Two oil lines at 350 bar must pass from a fixed ground spindle, 90 mm across and quenched and tempered to 32 HRC, into a grapple's endlessly turning frame; this part turns round the spindle and carries the outlets. Measured down from the spindle's shoulder, the oil leaves it at 50.3 and 90.3 mm, and a 90 by 120 thrust washer supports the part at 139.3. The frame's top plate, at 7.3 to 22.3, turns it by an opening 166 across with two flats 146 apart, and may run out by a few millimetres. Each line feeds two G 3/8 hose nipples, one to the front and one to the back. Dust and mud come from below. Make 150 a year.

The seals must not feel the frame's run-out, so the housing runs on the spindle and only its flats touch the frame. At 160 across and 140 over the flats it has 3 mm of room all round.

Two oil grooves, 104 across and 14 wide, lie between three grooves for bought rotary seals. Guide rings at both ends carry it, so iron never rubs on the spindle. A 1 mm recess centres the thrust washer, and a seat above it takes a dirt seal.

Away from the ports the thinnest wall is 18 mm, from groove to flat. As a ring of 104 by 140 it carries 35 × (70² + 52²) / (70² − 52²) = 121 MPa, which ductile iron bears.

It is turned from hollow bar, with bore and grooves in one chucking so that they run true. Flats and four ports are milled; the ports stand 22 mm off centre.

The part in FreeCAD (millimetres):

```python
"""Swivel housing, upright. z = 0 is its underside, 140.3 below the spindle's shoulder; the heights named _Z are counted from 100 below that underside."""

import FreeCAD as App
import Part
from FreeCAD import Vector

# threads are (d, pitch), grooves are (d, width)
PLAY = 0.1
LEAD_IN = 1
BUSH_WALL = 5
BUSH_SUNK = 4.5
G38 = (16.662, 1.337)
G38_CORE = 15.25
SPINDLE_D = 90
SWIVEL_D, SWIVEL_BORE, SWIVEL_Z, SWIVEL_H, SWIVEL_FLAT, SWIVEL_PORT, SWIVEL_WAY = 160, 90.3, 100, 140, 70, 22, 10
SWIVEL_TAP, SWIVEL_CORE_L, SWIVEL_WAY_L = 14.5, 17, 27
CLOSE_Z, OPEN_Z, OIL_GROOVE = 190, 150, (104, 14)
ROTARY_GROOVE = (101, 4.2)  # ISO 7425-2
ROTARY_Z = [OPEN_Z + (CLOSE_Z - OPEN_Z) * k for k in (-0.5, 0.5, 1.5)]
SWIVEL_GUIDE, SWIVEL_GUIDE_Z = (93, 9.7), (115, 225)  # the housing rides on two guide rings
THRUST_WASHER_D = 120
THRUST_SUNK = 1


def rims(part, *sizes):
    """The circular edges about z that have these (diameter, height)."""
    return [e for e in part.Edges if isinstance(e.Curve, Part.Circle) and any(abs(2 * e.Curve.Radius - d) < 0.001 and (e.Curve.Center - Vector(0, 0, z)).Length < 0.001 for d, z in sizes)]


def band(inner, outer, start, width):
    """A ring about z, for grooves and plain rings."""
    base = Vector(0, 0, start)
    return Part.makeCylinder(outer / 2, width, base).cut(Part.makeCylinder(inner / 2, width, base))


SWIVEL_PORTS = [(SWIVEL_PORT, CLOSE_Z - SWIVEL_Z), (-SWIVEL_PORT, OPEN_Z - SWIVEL_Z)]  # on each flat
SIDES = (-1, 1)  # front, back

housing = Part.makeCylinder(SWIVEL_D / 2, SWIVEL_H)
housing = housing.cut(Part.makeCylinder(SWIVEL_BORE / 2, SWIVEL_H))
housing = housing.cut(Part.makeCylinder((THRUST_WASHER_D + 2 * PLAY) / 2, THRUST_SUNK))  # centres the thrust washer
housing = housing.cut(Part.makeCylinder(SPINDLE_D / 2 + BUSH_WALL, THRUST_SUNK + BUSH_SUNK))  # for the dirt seal
housing = housing.removeSplitter()
housing = housing.makeChamfer(LEAD_IN, rims(housing, (SWIVEL_D, 0), (SWIVEL_D, SWIVEL_H), (SWIVEL_BORE, SWIVEL_H), (SPINDLE_D + 2 * BUSH_WALL, THRUST_SUNK)))
for (d, width), places in ((OIL_GROOVE, (CLOSE_Z, OPEN_Z)), (ROTARY_GROOVE, ROTARY_Z), (SWIVEL_GUIDE, SWIVEL_GUIDE_Z)):
    for z in places:
        housing = housing.cut(band(SPINDLE_D, d, z - SWIVEL_Z - width / 2, width))
housing = housing.common(Part.makeBox(2 * SWIVEL_D, 2 * SWIVEL_FLAT, SWIVEL_H, Vector(-SWIVEL_D, -SWIVEL_FLAT, 0)))
for side in SIDES:  # ports to ISO 1179, G 3/8
    for x, z in SWIVEL_PORTS:
        mouth, inward = Vector(x, side * SWIVEL_FLAT, z), Vector(0, -side, 0)
        housing = housing.cut(Part.makeCylinder(G38[0] / 2, SWIVEL_TAP, mouth, inward))
        housing = housing.cut(Part.makeCylinder(G38_CORE / 2, SWIVEL_CORE_L, mouth, inward))
        housing = housing.cut(Part.makeCylinder(SWIVEL_WAY / 2, SWIVEL_WAY_L, mouth, inward))

result = housing.removeSplitter()
Part.show(result)
```
